- Hinge pin for the armature of a circuit breaker's trip magnet. The armature swings 5° and must move freely under a pull of a few newtons.
- All distances are from the magnet's mid-plane.
- Magnet frame: two steel legs, 1.5 mm thick, with inner faces at 10.75 mm. One leg has a 3.1 mm hole, the other a 2.3 mm hole.
- Armature: two ears between those legs, 1.5 mm thick, with outer faces at 10.6 mm and 3.1 mm holes.
- The legs must keep their spacing when the pin is fitted, and the pin must not come out.
- The case's nearest wall is at 14.4 mm.
- Highest load, in a short circuit: a 64 mm² pole face saturated at 2 T pulls about 100 N, so at most 50 N an ear.
- 5,000 operations without service.
- Yearly need: 200,000.

Strength is easy here; free movement is what the pin must protect. The armature has only 0.15 mm on each side, and riveting a plain pin would pull the legs in and use that up.

The pin therefore has a shoulder. Its 3 mm shank is 23 mm long: it passes the first leg and ends against the inner face of the second. Only a 2.2 mm tail goes through that leg, and it is riveted outside to a head 3.6 mm across. The riveting squeezes one leg between head and shoulder and leaves the spacing alone. At the other end a 4.4 mm head, formed with the pin, stops it from sliding through.

- Both heads are 0.8 mm high and end 13.05 mm from the mid-plane, inside the 14.4 mm available.
- The tail is the weakest section: 50 N on 3.8 mm² is 13 MPa in shear.

Cold heading forms head, shank and tail from wire. The steel is not hardened, so the tail can be riveted, and it is zinc-plated.

The part in FreeCAD (millimetres):

```python
"""Armature pin, drawn riveted. z runs along it from the outer face of the formed head; the magnet's mid-plane is at z = 13.05."""

import FreeCAD as App
import Part
from FreeCAD import Vector

PIN = 3
TAILS, HEAD_OVER, HEAD_T = {PIN: 2.2}, 1.4, 0.8  # tail diameter by shank diameter; how much wider a head is than its shank or tail; head height
MAGNET_T = 1.5
MAGNET_IN = 10.75


def tail_steps(d, t):
    return [(TAILS[d], t), (TAILS[d] + HEAD_OVER, HEAD_T)]


steps = [(PIN + HEAD_OVER, HEAD_T), (PIN, 2 * MAGNET_IN + MAGNET_T), *tail_steps(PIN, MAGNET_T)]

z = 0
pieces = []
for d, length in steps:
    pieces.append(Part.makeCylinder(d / 2, length, Vector(0, 0, z)))
    z += length

result = pieces[0].multiFuse(pieces[1:]).removeSplitter()
Part.show(result)
```
